Drives, valves and a blower sit in the side boxes of a machine's iron base, and each of the four service openings needs a door that lets their heat out and folds back flat for service. Its datum is the hinge axis at mid-height, 21 mm outside the casting's side face: the opening runs from 28 to 428 mm from the axis and from 177 mm below to 193 mm above, the next door's half begins at 448 mm, and a panel's edge hangs 248 mm up. The hinge's leaf bears on the door 3 mm inside the axis and has M4 holes 22 mm from it, at 200 and 10 mm below and 180 mm above, which two of the four hinges reverse; a 22 mm key lock with a cam reaching 45 mm has to hook behind the opening's far edge, and 240 doors are needed a year. Mains gear lies behind the door, so an earth wire needs a bare M5 x 12 stud on its inside, at mid-height and 55 mm from the axis.

A flat sheet of this size would drum and bow, so all four edges are folded in. The door is a shallow pan, 444 x 488 x 18 mm, laser cut from 2 mm DC01 and powder coated. The earth stud, which the program doesn't draw, is welded on before the coating and masked. At 18 mm deep, its side and top folds end on the casting round the opening, and the lock keeps them there with 1.5 mm of play, as its cam passes that far behind the casting's wall.

Forty slots of 50 x 5 mm let the heat out, with about 98 cm² open in all. They lie in two bands, 150 mm below and above the middle, so that cool air enters low and warm air leaves high. At 5 mm they are too narrow for a finger.

The lock's hole is 393 mm from the axis, 35 mm short of the opening's edge, so the 45 mm cam catches 10 mm of iron.

The hinge's three M4 threads are tapped into the sheet; the 3.7 kg door pulls on the top one with 3.7 x 9.81 x (224 - 22)/380 = 19 N. All else is even about mid-height, so the same door also hangs upside down.

CAD program (CadQuery, mm):

```python
"""Door. About its hinge's axis: the face lies toward +x and the lock toward -y."""

import cadquery as cq


def mid(span):
    return (span[0] + span[1]) / 2


def row(count, pitch, middle=0):
    return [middle + (k - (count - 1) / 2) * pitch for k in range(count)]


SHEET = 2
BASE_X = 715
LOWER_X = 733
DOOR_Y, DOOR_Z, LOCK_Y = 448, (108, 596), 55
KNUCKLE_R = 3
HINGE_HOLE_Y = 22
DOOR_HINGE_HOLES = row(3, 190, -10)  # staggered, so that the heads pass each other as the door folds back
DOOR_SCREW_D = 4
SLOT_L = 50
SLOT_W = 5
BUTTON_HOLE = 22.3


def channel(depth, width, length):
    """A sheet along Z with both sides bent back toward -x; a bend's inside radius is the sheet's thickness."""
    outer = cq.Workplane("XY").box(depth, width, length).edges("|Z and >X").fillet(2 * SHEET)
    inner = cq.Workplane("XY").box(depth, width - 2 * SHEET, length).edges("|Z and >X").fillet(SHEET)
    return outer.cut(inner.translate((-SHEET, 0, 0)))


face, edge = -KNUCKLE_R, BASE_X - LOWER_X - KNUCKLE_R
y = (2 - DOOR_Y, -2)
depth, width, height = face - edge, y[1] - y[0], DOOR_Z[1] - DOOR_Z[0]

upright = channel(depth, width, height - 4 * SHEET)
level = channel(depth, height, width - 4 * SHEET).rotate((0, 0, 0), (1, 0, 0), 90)
door = upright.union(level).translate((mid((edge, face)), mid(y), 0))

front = cq.Workplane("YZ", origin=(face, 0, 0))
vents = [(u, v) for u in row(4, 61, mid(y)) for v in row(5, 12, -150) + row(5, 12, 150)]
result = (
    door.copyWorkplane(front)
    .pushPoints(vents)
    .slot2D(SLOT_L, SLOT_W)
    .cutBlind(-SHEET)
    .copyWorkplane(front)
    .pushPoints([(LOCK_Y - DOOR_Y, 0)])
    .circle(BUTTON_HOLE / 2)
    .cutBlind(-SHEET)
    .copyWorkplane(front)
    .pushPoints([(-HINGE_HOLE_Y, v) for v in DOOR_HINGE_HOLES])
    .circle(DOOR_SCREW_D / 2)
    .cutBlind(-SHEET)
)
```
